Please design the outer end of the fixed gear carrier in a mower's wheel hub. It ties three planet pins together and carries the wheel's outer bearing.

Datum is the plane of three posts' tips, z outward:
- Posts with M3 threads at radius 21.3 mm, at 60, 180 and 300 degrees. Their screws are M3 × 10 with button heads 1.65 mm high, since a cap head of 3 mm would touch the cup.
- Planet pins, 3.99 mm across, at radius 21 mm, at 0, 120 and 240 degrees. They end at z = 4. The planets turn 0.3 mm below the datum.
- Ball bearing 8 × 16 × 5 mm, from z = 5.5 to 10.5. It is fixed in the wheel's cup and slips on as the cup is fitted.
- The cup turns round it: bore radius 25.7 mm, ceiling at z = 6.5, or 5.5 within a radius of 11.2 mm, with a pocket of radius 6.3 mm up to z = 11.5 inside the bearing's seat.

The bearing brings up to 360 N radially; each pin pushes with 100 N. Greased and dry. Yearly need: 120,000.

The wheel's load comes in on a short spigot and leaves through the posts, so the part must be stiff and its spigot true to the pins. I die-cast it in A380, turn the spigot, and drill and ream the holes in a jig.

The disc is 50.6 mm across and 4 mm thick, which supports the pins over their full ends and leaves 0.4 mm to the cup. The spigot is 7.98 mm across, a slip fit for the bearing, with a chamfered tip. Its shoulder, 10.4 mm across, meets only the inner ring. At its root, bending is 360 N × 2.5 mm over 48 mm³, or 19 MPa.

A blind recess from below keeps the middle from being a thick lump of metal, where castings turn porous. The pin holes are 4.02 mm with a countersink underneath, so that three pins find their way at once. Three 3.4 mm holes take the screws into the posts.

CAD program (CadQuery, mm):

```python
"""Carrier plate. The brief's datum, the posts' tips, lies at z = 48.5 here (PLATE_Z); z runs outward."""

import cadquery as cq

MODULE = 0.7
SUN_TEETH = 12
PLANET_TEETH = 48
PLANET_R = MODULE * (SUN_TEETH + PLANET_TEETH) / 2
BASE_BEARING_Z = 54
PLATE_Z = 48.5
PLATE_T = 4
POST_R = 21.3

PLATE_SPIGOT = [(3.3, BASE_BEARING_Z + 5), (3.99, BASE_BEARING_Z + 4.2), (3.99, BASE_BEARING_Z), (5.2, BASE_BEARING_Z)]


def carrier_plate_body():
    """The plate as turned."""
    top = PLATE_Z + PLATE_T
    return (
        cq.Workplane("XZ")
        .polyline([(2.2, PLATE_Z), (25.3, PLATE_Z), (25.15, top), (5.3, top), *PLATE_SPIGOT[::-1], (0, BASE_BEARING_Z + 5), (0, BASE_BEARING_Z + 1), (1.7, BASE_BEARING_Z + 1)])
        .close()
        .revolve(360, (0, 0), (0, 1))
    )


carrier_plate = (
    carrier_plate_body()
    .faces("<Z")
    .workplane(origin=(0, 0, PLATE_Z))
    .polarArray(PLANET_R, 0, 360, 3)
    .cskHole(4.02, 4.02 + 2 * 0.5, 90)
    .faces("<Z")
    .workplane(origin=(0, 0, PLATE_Z))
    .polarArray(POST_R, 60, 360, 3)
    .hole(3.4)
)

result = carrier_plate
```
